A plain 6 mm steel rod is pulled upward by a spring with up to 67 N. Design the part that holds it at any height and lets go at a push of the thumb.

It sits in a sheet-metal cup; heights count from the cup's outer floor face, radii from the rod's axis. The cup's inside radius is 16.6 mm. On one side its wall has a window 5.6 mm wide, from 6.9 to 9 mm up, whose upper edge can serve as a fulcrum. On the opposite side the 1.2 mm floor has a slot 7.6 mm wide, from 8.7 to 13.8 mm out, the only way to the thumb. A light coil spring around the rod, 8 mm across, pushes upward with 2 N. Above, the space is free up to 16 mm. Everything gets greasy. One per gun, 50,000 a year.

A plate that tilts on the rod needs no notches and grips anywhere. With a 6.2 mm hole in 1.5 mm sheet, the edges meet the 6 mm rod at a tilt of 6 degrees. The heel, 5 mm wide, reaches 17.4 mm out into the window and rocks there, 16.4 mm from the axis. The rod's pull tilts the plate further, so the grip tightens with load. The biting edges are then 2.14 mm apart in height, and the plate holds when friction exceeds 2.14 / (2 × 16.4) = 0.065, against about 0.1 for greased steel.

Opposite the heel, a 7 mm wide leg bends down through the slot and ends in a tab turned outward by 55 degrees. Pushing the tab toward the rod squares the plate; the leg then meets the slot's inner edge.

The edges must stay sharp, so it is C45, blanked and bent in a progressive die, hardened to 48 HRC and coated with zinc flake. Electroplating would charge steel this hard with hydrogen, and the plate could then crack under the rod's pull.

The model, in CadQuery:

```python
"""Catch plate. A heel, an eye that bites the rod, a leg through the cup's floor, and the thumb's tab.

Drawn square, with the origin in the middle of the sheet on the hole's axis. When the plate grips, that point
lies 10 mm above the cup's outer floor face and the plate is tilted by 6 degrees, leg side up.
"""

import math

import cadquery as cq

SHEET = 1.5
CATCH_HOLE = 6.2
CATCH_EYE = 13
HEEL_L, HEEL_W = 17.4, 5  # the catch rocks on its heel in the cup's window
CATCH_FLAT, CATCH_R, LEG_L, TAB_L, TAB_W, TAB_BEND = 6.2, 2.5, 9, 10.5, 7, 55

# side view of the bent strip: inner and outer faces of the leg, and the two bends
outer_r = CATCH_R + SHEET
leg_in, leg_out = CATCH_FLAT + CATCH_R, CATCH_FLAT + outer_r
leg_top = -SHEET / 2 - CATCH_R
leg_end = leg_top - LEG_L
bend_x = leg_out + CATCH_R
c, s = math.cos(math.radians(TAB_BEND)), math.sin(math.radians(TAB_BEND))


def on_tab(radius, along):
    """A point of the tab's face at this bend radius, so far along from the bend."""
    return (bend_x - radius * c + along * s, leg_end - radius * s - along * c)


strip = (
    cq.Workplane("XZ")
    .moveTo(0, SHEET / 2)
    .lineTo(CATCH_FLAT, SHEET / 2)
    .tangentArcPoint((leg_out, leg_top), relative=False)
    .lineTo(leg_out, leg_end)
    .tangentArcPoint(on_tab(CATCH_R, 0), relative=False)
    .lineTo(*on_tab(CATCH_R, TAB_L))
    .lineTo(*on_tab(outer_r, TAB_L))
    .lineTo(*on_tab(outer_r, 0))
    .tangentArcPoint((leg_in, leg_end), relative=False)
    .lineTo(leg_in, leg_top)
    .tangentArcPoint((CATCH_FLAT, -SHEET / 2), relative=False)
    .lineTo(0, -SHEET / 2)
    .close()
    .extrude(TAB_W / 2, both=True)
    .faces(">X")
    .edges("#Y")
    .fillet(3)
)

heel = (
    cq.Workplane("XY")
    .box(HEEL_L, HEEL_W, SHEET, centered=(False, True, True))
    .translate((-HEEL_L, 0, 0))
    .edges("|Z")
    .edges("<X")
    .fillet(0.5)
)

catch = (
    cq.Workplane("XY")
    .circle(CATCH_EYE / 2)
    .extrude(SHEET / 2, both=True)
    .union(heel)
    .union(strip)
    .edges("|Z")
    .filter(lambda e: abs(e.Center().x) < CATCH_EYE / 2)
    .fillet(1)
    .cut(cq.Workplane("XY").circle(CATCH_HOLE / 2).extrude(SHEET, both=True))
)

result = catch
```
